Under a spray drone, a tray with the tank and battery rests on two side members that span from front leg to rear leg. Design the left one, as seen from the nose. Datum: ground under the rotor centre, nose to -y, mm.
- Its ends sit in clamps on the leg, bored 15.875, centred at (-178,-252,259) and (-178,128,250). The front leg leans 16° forward going down, the rear one 30° rearward; each clamp holds the part square to the leg, from 13 to 42 from the leg's axis, with an M3 cross bolt at 30.
- The tray's underside is at z 232. Two straps, each 10 wide, hold the part against it at x -143, y -114 and y 58; it must be straight there.
- At full thrust it carries 268 N, centred at y -8.

The ends must leave the sloping legs squarely, yet the middle must lie level under the tray. A single tube with two bends does both.

From the front clamp it runs inward and down to y -130, then level along x -143 to y 83, and up to the rear clamp. The bend radius is 40 mm. The sharper rear bend uses 16 mm of the level run, so the tube is still straight at y 67, and the strap at y 58 ends at 63.

The tube is 15.875 × 1.5 mm, in 6061-T6. Taken as a beam on free ends, its front end carries 96 N, and at the first strap 96 N × 138 mm / 223 mm³ = 59 MPa, far below yield. The clamps stiffen it further. A 3.4 mm cross hole near each end takes the clamp's bolt, so the brace can neither turn nor pull out.

The tube must not be bent in the T6 temper. The outside of a 40 mm bend stretches by about 7.9 / 40 = 20%, and T6 tube breaks at some 10 to 12%, so it is likely to crack. Bend it in T4, then age it to T6.

CAD program (CadQuery, mm):

```python
"""Left brace."""

import math
import cadquery as cq

TANK_FLOOR = 235
BRACE_D = 15.875
LEG_WALL = 1.5
BRACE_BEND = 40
LEG_X = 178
KNEE_Z = 105
LEG_ENDS = {"Front": (-1, 16, -296, -311, 259), "Rear": (1, 30, 212, 241, 250)}
BRACE_X = 143
TRAY_T = 3.04
TRAY_Z = TANK_FLOOR - TRAY_T
BRACE_Z = TRAY_Z - BRACE_D / 2
TEE_STOP = 12.5
TEE_BOLT = 30


def sin(degrees):
    return math.sin(math.radians(degrees))


def cos(degrees):
    return math.cos(math.radians(degrees))


def tan(degrees):
    return math.tan(math.radians(degrees))


def leg_at(end, z, side=1):
    """Where a leg's axis lies at that height."""
    way, rake, knee, *_ = LEG_ENDS[end]
    return cq.Vector(side * LEG_X, knee - way * (z - KNEE_Z) * tan(rake), z)


def leg_up(end):
    way, rake, *_ = LEG_ENDS[end]
    return cq.Vector(0, -way * sin(rake), cos(rake))


def brace_end(end, side):
    """The tee clamp's middle and the brace's bend; the brace leaves square to the leg."""
    way, rake, _, _, z = LEG_ENDS[end]
    tee = leg_at(end, z, side)
    return tee, cq.Vector(side * BRACE_X, tee.y - way * (z - BRACE_Z) / tan(rake), BRACE_Z)


def brace_tee(end, side):
    """A tee clamp's place: x along the brace, y along the leg."""
    tee, bend = brace_end(end, side)
    return cq.Plane(tee, xDir=bend - tee, normal=(bend - tee).cross(leg_up(end)))


def brace_path(side):
    front, rear = (
        [brace_tee(end, side).toWorldCoords((TEE_STOP + 0.5, 0, 0)), brace_end(end, side)[1]]
        for end in LEG_ENDS
    )
    return front + rear[::-1]


def bent_tube(points, d, radius):
    edges, at = [], points[0]
    for a, b, c in zip(points, points[1:], points[2:]):
        into, out = (b - a).normalized(), (c - b).normalized()
        half = math.degrees(into.getAngle(out)) / 2
        start, end = b - into * (radius * tan(half)), b + out * (radius * tan(half))
        middle = b + (out - into).normalized() * (radius * (1 / cos(half) - 1))
        edges += [cq.Edge.makeLine(at, start), cq.Edge.makeThreePointArc(start, middle, end)]
        at = end
    edges.append(cq.Edge.makeLine(at, points[-1]))
    return (
        cq.Workplane(cq.Plane(points[0], normal=points[1] - points[0]))
        .circle(d / 2)
        .circle(d / 2 - LEG_WALL)
        .sweep(cq.Wire.assembleEdges(edges))
    )


def brace_holes(side):
    tees = [brace_tee(end, side) for end in LEG_ENDS]
    return [(tee.toWorldCoords((TEE_BOLT, 0, 0)), tee.zDir) for tee in tees]


def make_brace(side):
    brace = bent_tube(brace_path(side), BRACE_D, BRACE_BEND)
    for at, way in brace_holes(side):
        brace = brace.cut(cq.Workplane(cq.Plane(at, normal=way)).circle(3.4 / 2).extrude(15, both=True))
    return brace


result = make_brace(-1)
```
